- The half of a therapy glove's cuff that lies over the back of the wrist; one a glove, 20,000 a year.
- Datum: x toward the fingers from the wrist, y toward the little finger, z out of the back. Millimetres.
- It has to follow a domed arch, measured inside: 54.5 wide and 17 high at x 2, 65 by 20 at x 14, and 80 by 23 at x 32.
- The glove's back piece, 2 thick, lies under it. That piece's rear edge slants across the hand, from x 23 on the thumb's side to x 9 on the little finger's, and the two are sewn together.
- The palm half, from x 2 to 20, is sewn on along the thumb's edge. A folded tape binds the rear edge.
- A wrist strap, sewn to the palm half, comes round the little finger's side, is pulled hand-tight and closes with a hook patch on this half's outer face.
- Worn on skin that may be weak in feeling; wiped clean.

The wrist widens from 54.5 to 80 mm within 30 mm of length. A flat strip would gape at one edge or pucker at the other, and a fold under a strap presses on skin that may not feel it. I therefore press faced neoprene hot over a hand form, let it cool there until it holds the shape, and trim it there, so the cuff has the wrist's shape before it is sewn. Stretched cold, it would spring back flat.

It runs from x 2 to x 33. The back piece beneath starts as far forward as x 23 on the thumb's side, so the two overlap by about 10 mm there and by about 24 mm at the little finger. That leaves room for a seam along the whole slanted edge. The rear edge is cut square at x 2, in line with the palm half, so one tape can bind both.

The cloth is 2 mm thick, the same as the piece below it, and pads the strap's pull. Its outer facing is a loop knit, which the strap's hooks catch, so the hot pressing must not flatten the loops.

The model, in FreeCAD:

```python
"""Back cuff."""

import math
import FreeCAD as App
import Part
from FreeCAD import Vector

CLOTH = 2
HAND_ROWS = [(-10, -25, 21, -18, 15, 2.3), (2, -30, 24.5, -19, 17, 2.3), (14, -37, 28, -19, 20, 2.4), (32, -45, 35, -19, 23, 2.5), (52, -47, 45, -19, 23.5, 2.6), (72, -47, 52, -17, 18, 2.6), (98, -43, 54, -13, 8, 2.6)]
CUFF_FROM = HAND_ROWS[1][0]
CUFF_TO = 33


def girth(row, grow, turn):
    """The point at an angle round a row of a hand."""
    x, y0, y1, z0, z1, n = row
    c, s = math.cos(turn), math.sin(turn)
    reach = (abs(c) ** n + abs(s) ** n) ** (-1 / n)
    return Vector(x, (y0 + y1) / 2 + ((y1 - y0) / 2 + grow) * reach * c, (z0 + z1) / 2 + ((z1 - z0) / 2 + grow) * reach * s)


def spline(points, tangent0, tangent1):
    """The cubic spline through points at parameters 0, 1, 2..., with exact end tangents."""
    last = len(points) - 1
    poles = [None] * (last + 3)
    poles[0], poles[1] = points[0], points[0] + tangent0 * (1 / 3)
    poles[-1], poles[-2] = points[-1], points[-1] - tangent1 * (1 / 3)

    # Each inner point is a weighted mean of three neighbouring poles
    steps = [(0, poles[1])]
    for k in range(1, last):
        low = 1 / 4 if k == 1 else 1 / 6
        high = 1 / 4 if k == last - 1 else 1 / 6
        c, d = steps[-1]
        pivot = 1 - low - high - low * c
        steps.append((high / pivot, (points[k] - d * low) * (1 / pivot)))
    for k in range(last - 1, 0, -1):
        c, d = steps[k]
        poles[k + 1] = d - poles[k + 2] * c

    curve = Part.BSplineCurve()
    curve.buildFromPolesMultsKnots(poles, [4] + [1] * (last - 1) + [4], [float(k) for k in range(last + 1)], False, 3)
    return curve


def arch(row, grow, side):
    """The half of a row that lies on the back (side 1) or the palm (-1) of the powered glove."""
    high = row[4] if side > 0 else -row[3]
    points = [girth((*row[:3], -high, high, row[5]), grow, side * k * math.pi / 12) for k in range(13)]
    rise = Vector(0, 0, side * (points[1] - points[0]).Length)
    return spline(points, rise, rise * -1)


def hand_skin(inner, side):
    """One thickness of cloth over half of the hand."""
    sections = []
    for row in HAND_ROWS:
        a, b = arch(row, inner, side), arch(row, inner + CLOTH, side)
        sections.append(Part.Wire([
            a.toShape(),
            Part.LineSegment(a.EndPoint, b.EndPoint).toShape(),
            b.toShape(),
            Part.LineSegment(b.StartPoint, a.StartPoint).toShape(),
        ]))
    return Part.makeLoft(sections, True, False, False, 8)


skin = hand_skin(0, 1)
start = CUFF_FROM
end = CUFF_TO

result = skin.common(Part.makeBox(end - start, 200, 100, Vector(start, -100, -50)))
Part.show(result)
```
